This is the base of a toy excavator's upper body. It turns on the chassis and carries everything above. Datum: turning axis and deck top; x forward, y left, mm.

- Chassis: flat top 17 below datum, 1.5 thick, with a 26.2 hole. A 35 retaining disc goes underneath, with two 2.3 × 8 screws at x ±9.8.
- Belts below, from 27.5 out, reach 8.5 above the chassis top.
- Hooks 6 wide catch 1.8 below datum: cover (-54 and -73, ±46.2), arm brackets (-24, ±14.8), cab (-16 and 17, -18.3 and -45.1). Bracket toes enter at (24.5, ±14).
- Cover bosses end 24 up at (-85, ±13) and 16 up at (-85, ±38); screws come from below.
- 2 mm pegs: (-52 and -94, ±13), (29.5, 19.5 and 43.5), (-14 and -2, -31.7), (25, -37.7 and -25.7).
- Panel tabs 6 × 1.2: (-41 and -90, ±46.9), (-106.3, ±14).
- Load: 25 N fore and aft, 58 up, at x -83.
- 50,000 a year.

The deck is a plate with many openings and one serious load: a hand on the levers, far behind the turning axis. I mould it in ABS, with all slots and posts in the direction of draw.

The plate is 1.6 mm thick, so the neighbours' hooks catch under it with 0.2 mm to spare. A 40 mm drum stands on the chassis and takes the tilting. Inside it a spigot, 26.0 mm where it runs, turns in the 26.2 hole and carries two screw bosses for the retainer.

25 N at 58 mm makes 1.45 N m, which has to reach the drum. Six keels run there from a cross rib near the levers. They deepen toward the drum, to about 6 mm, and still pass over the belts. A level push gives the same moment all the way; at the rear the cover, screwed and hooked down, shares it, but near the drum the keels and the plate bear it alone.

Four hollow posts rise to the cover's bosses. Each has a funnel on top to find its boss, and a screw seat inside reached from below. The tabs and the six forward pegs grip in sleeves 3.6 mm deep, which hold them better than the thin plate alone. The four pegs at y ±13 sit in the plate.

The part in build123d (millimetres):

```python
"""Deck. z = 0 is the floor under the tracks; the deck's top, the brief's datum, is at z = 50."""

import math
from build123d import *

DRAFT = 0.6
RIM_DRAFT = 1
WALL = 1.5
PLAY = 0.2  # across every pivot and loose seat
PEG = 2.0
CRUSH = 0.2
RIB_W = 0.3
PEG_BOSS = 2.2
BARB = 0.7
SCREW_LENGTH = 8
PILOT, SCREW_CLEAR, SCREW_WELL, SCREW_BOSS = 1.8, 2.5, 4.8, 5.0
CHASSIS_Z1 = 33
SPIGOT = 26
DRUM = 40
RETAINER_SCREWS = [(-9.8, 0), (9.8, 0)]
SPIGOT_END = CHASSIS_Z1 - WALL - 0.3
DECK_Z0, DECK_UNDER, DECK_Z, DECK_RIM = 45.5, 48.4, 50, 1.3
SLEEVE_Z = 46.4  # pegs and tabs grip down to here, in sleeves under the deck
DECK_FRONT, DECK_HALF, DECK_RIBS = 35.5, 49, [0, -23, -32, -41]
CROSS_RIBS, KEELS, KEEL_Z = (-34, -81.2), [4.2 * (k - 2.5) for k in range(6)], 42.4  # under the deck; the keels carry a hand's force from the levers to the drum
DECK_SIDE = [(30.5, 11.5), (DECK_FRONT, 13), (DECK_FRONT, DECK_HALF, 1), (-98, DECK_HALF, 3), (-104, 44, 3), (-108.5, 22, 20)]
COVER_FRONT = -31.2
COVER_HALF = 46.2
COVER_PLAN = [(COVER_FRONT, -COVER_HALF, 1), (COVER_FRONT, 16), (-25, 16), (-25, COVER_HALF, 1), (-96.5, COVER_HALF, 3), (-101.5, 42, 3), (-105.6, 22), (-105.6, -22), (-101.5, -42, 3), (-96.5, -COVER_HALF, 3)]
COVER_HOOKS = [-54, -73]
HOOK_W = 6
COVER_SCREWS = [((-85, s * y), z) for y, z in ((13, 74), (38, 66)) for s in (-1, 1)]  # one on each side of every lever, and the height of its hollow post on the deck
POST_D = 7.6
PANEL_TABS, REAR_TABS, TAB_W, TAB_T = [-41, -90], [-14, 14], 6, 1.2
FRONT_RAIL_X = 29.5
FRONT_RAIL_Y = (19.5, 43.5)
CAB_Y, CAB_W, CAB_WALL = -31.7, 32.4, 2.8
CAB_IN = CAB_W / 2 - CAB_WALL
CAB_HOOKS = [-16, 17]
SEAT_PEGS = [-14, -2]
STICKS_X = 25
STICKS_PEGS = [-6, 6]
TRAY_PEGS = [(-52, 13), (-52, -13), (-94, 13), (-94, -13)]
BRACKET_IN = 13.1
BRACKET_OUT = 14.8
BRACKET_HOOK = -24
BRACKET_TOE = 24.5
TOE_L = 2


def both_sides(points):
    return [*points, *((p[0], -p[1], *p[2:]) for p in reversed(points))]


def outline(points):
    """A face through corners (x, y) or (x, y, radius)."""
    corners, edges, ends = [Vector(*p[:2]) for p in points], [], []
    for k, (p, at) in enumerate(zip(points, corners)):
        back, on = (corners[k - 1] - at).normalized(), (corners[(k + 1) % len(points)] - at).normalized()
        if len(p) > 2:
            half = math.acos(back.dot(on)) / 2
            leg = p[2] / math.tan(half)
            ends.append((at + back * leg, at + (back + on).normalized() * (p[2] / math.sin(half) - p[2]), at + on * leg))
        else:
            ends.append((at, None, at))
    for before, (start, middle, end) in zip([ends[-1], *ends], ends):
        edges.append(Edge.make_line(before[2], start))
        if middle is not None:
            edges.append(Edge.make_three_point_arc(start, middle, end))
    return upward(Face(Wire(edges)))


def upward(face):
    return face if face.normal_at().Z > 0 else Face(Wire([e.reversed() for e in reversed(face.outer_wire().order_edges())]))


def disc(at, d):
    return Face(Wire.make_circle(d / 2, Plane(origin=(*at, 0))))


def rect(x0, y0, x1, y1, r=0):
    return outline([(x, y, r) if r else (x, y) for x, y in ((x0, y0), (x1, y0), (x1, y1), (x0, y1))])


def patch(at, w, h, r=0):
    return rect(at[0] - w / 2, at[1] - h / 2, at[0] + w / 2, at[1] + h / 2, r)


def ribbed(w, t):
    """The slot for a tab w by t, with two sharp crush ribs on each long side."""
    wall = t / 2 + 0.15
    ribs = [(x + dx, y) for x in (w / 4, -w / 4) for dx, y in ((RIB_W / 2, wall), (0, (t - CRUSH) / 2), (-RIB_W / 2, wall))]
    return outline(both_sides([((w + PLAY) / 2, wall), *ribs, (-(w + PLAY) / 2, wall)]))


def inset(face, by):
    return upward(Face(face.outer_wire().offset_2d(-by, kind=Kind.INTERSECTION)))


def tapered(face, height, narrower):
    edge = face.edges()[0]
    if edge.is_closed and edge.geom_type == GeomType.CIRCLE:
        return Solid.make_cone(edge.radius, edge.radius - narrower, abs(height), Plane(origin=edge.arc_center, x_dir=(1, 0, 0), z_dir=(0, 0, height)))
    return Solid.make_loft([face.outer_wire(), inset(face, narrower).moved(Pos(0, 0, height)).outer_wire()], ruled=True)


def prism(sketch, z0, z1, taper=None, plane=Plane.XY):
    """A sketch extruded from z0 to z1, narrowing on the way; what is higher than 3 gets the usual draft."""
    if taper is None:
        taper = DRAFT if abs(z1 - z0) > 3 else 0
    faces = sketch if isinstance(sketch, list) else [sketch]
    solids = [tapered(f, z1 - z0, abs(z1 - z0) * math.tan(math.radians(taper))) if taper else Solid.extrude(f, (0, 0, z1 - z0)) for f in faces]
    return [s.moved(plane.location * Pos(0, 0, z0)) for s in solids]


def pad(*args, **named):
    add(prism(*args, **named))


def pocket(*args, **named):
    add(prism(*args, **named), mode=Mode.SUBTRACT)


def rim(sketch, root, tip, wall=WALL, taper=None):
    """A wall along the sketch's edge, drafted on both faces from its root."""
    add(prism(sketch, root, tip, taper)[0].cut(*prism(inset(sketch, wall - 0.1), tip, root, taper)))


CAB_SIDES = [(CAB_Y + s * CAB_IN, s) for s in (-1, 1)]  # each wall's inner face, and the way out
DECK_HOLES = [*((FRONT_RAIL_X, y) for y in FRONT_RAIL_Y), *((x, CAB_Y) for x in SEAT_PEGS), *((STICKS_X, CAB_Y + y) for y in STICKS_PEGS)]
REAR_X = COVER_PLAN[6][0] - 0.1
TAB_PLACES = [*(Pos(x, s * (COVER_HALF + 0.1 + TAB_T / 2)) for x in PANEL_TABS for s in (-1, 1)), *(Pos(REAR_X - TAB_T / 2, y) * Rot(0, 0, 90) for y in REAR_TABS)]

plan = outline(both_sides(DECK_SIDE))
slot = lambda x, face, out, t, ahead=0.1: rect(x - HOOK_W / 2 - 0.1, face + out * 0.1, x + HOOK_W / 2 + ahead, face - out * (t + BARB + 0.1))
with BuildPart() as deck:
    pad(plan, DECK_UNDER, DECK_Z)
    rim(plan, DECK_UNDER, DECK_Z0, DECK_RIM + 0.1)
    # grilles on the front edge, ribs on the sides
    ribs = [rect(x - 0.5, y + 2 * k - 0.5, x + 0.3, y + 2 * k + 0.5) for y, x in ((-34, DECK_FRONT), (30, DECK_FRONT), (-4, DECK_SIDE[0][0])) for k in range(5)]
    ribs += [patch((x, s * (DECK_HALF - 0.1)), 1, 0.8) for x in DECK_RIBS for s in (-1, 1)]
    pad(ribs, DECK_UNDER, DECK_Z - 0.4)
    pad(ribs, DECK_UNDER, DECK_Z0 + 0.4)
    # drum that stands on the chassis, spigot, and ribs
    rim(disc((0, 0), DRUM), DECK_UNDER, CHASSIS_Z1, 1.6)
    rim(disc((0, 0), SPIGOT + 0.3), DECK_UNDER, SPIGOT_END, 1.6)
    pad([rect(SPIGOT / 2 - 1, -0.6, DRUM / 2 - 1, 0.6).rotate(Axis.Z, 60 * k) for k in range(6)], DECK_UNDER, CHASSIS_Z1 + 4)
    pad([disc(at, SCREW_BOSS + 0.3) for at in RETAINER_SCREWS], DECK_UNDER, SPIGOT_END)
    pocket([disc(at, PILOT + 0.1) for at in RETAINER_SCREWS], SPIGOT_END, SPIGOT_END + SCREW_LENGTH)
    pocket([disc(at, SCREW_BOSS - 2.2) for at in RETAINER_SCREWS], DECK_Z, SPIGOT_END + SCREW_LENGTH + WALL, RIM_DRAFT)
    pad([rect(x - 0.6, 1 - DECK_HALF, x + 0.6, DECK_HALF - 1) for x in CROSS_RIBS], DECK_UNDER, DECK_Z0)
    slope = prism(outline([(0, DECK_Z), (-110, DECK_Z), (-110, DECK_UNDER + 0.5), (-DRUM / 2 - 2, KEEL_Z), (0, KEEL_Z)]), -20, 20, 0, Plane.XZ)[0]
    add([keel & slope for keel in prism([rect(CROSS_RIBS[1], y - 0.6, -math.sqrt((DRUM / 2 - 0.8) ** 2 - y**2), y + 0.6) for y in KEELS], DECK_UNDER, KEEL_Z - 1)])
    # hollow posts with a funnel for the cover's bosses
    for at, top in COVER_SCREWS:
        pad(disc(at, POST_D), DECK_Z, top + 0.8)
        pocket(disc(at, SCREW_BOSS + 0.8), top + 0.8, top, 18)
        pocket(disc(at, SCREW_WELL + 0.3), DECK_UNDER, top - WALL)
        pocket(disc(at, SCREW_CLEAR), top - WALL, top)
    # slots for hooks, sleeves for tabs and pegs
    pocket([slot(x, s * COVER_HALF, s, WALL, 0.9) for x in COVER_HOOKS for s in (-1, 1)], DECK_UNDER, DECK_Z)
    pocket([slot(BRACKET_HOOK, s * BRACKET_OUT, s, BRACKET_OUT - BRACKET_IN) for s in (-1, 1)], DECK_UNDER, DECK_Z)
    pocket([rect(BRACKET_TOE - HOOK_W / 2 - TOE_L - 0.6, s * (BRACKET_IN - 0.1), BRACKET_TOE + HOOK_W / 2 + 0.1, s * (BRACKET_OUT + 0.1)) for s in (-1, 1)], DECK_UNDER, DECK_Z)
    pocket([slot(x, y, -s, CAB_WALL / 2) for x in CAB_HOOKS for y, s in CAB_SIDES], DECK_UNDER, DECK_Z)
    pad([*(patch((0, 0), TAB_W + 2.4, TAB_T + 2.4).moved(at) for at in TAB_PLACES), *(disc(at, PEG + PEG_BOSS) for at in DECK_HOLES)], DECK_UNDER, SLEEVE_Z)
    pocket([*(ribbed(TAB_W, TAB_T).moved(at) for at in TAB_PLACES), *(disc(at, PEG) for at in DECK_HOLES)], SLEEVE_Z, DECK_Z, 0)
    pocket([disc(at, PEG) for at in TRAY_PEGS], DECK_UNDER, DECK_Z)

result = deck.part
```
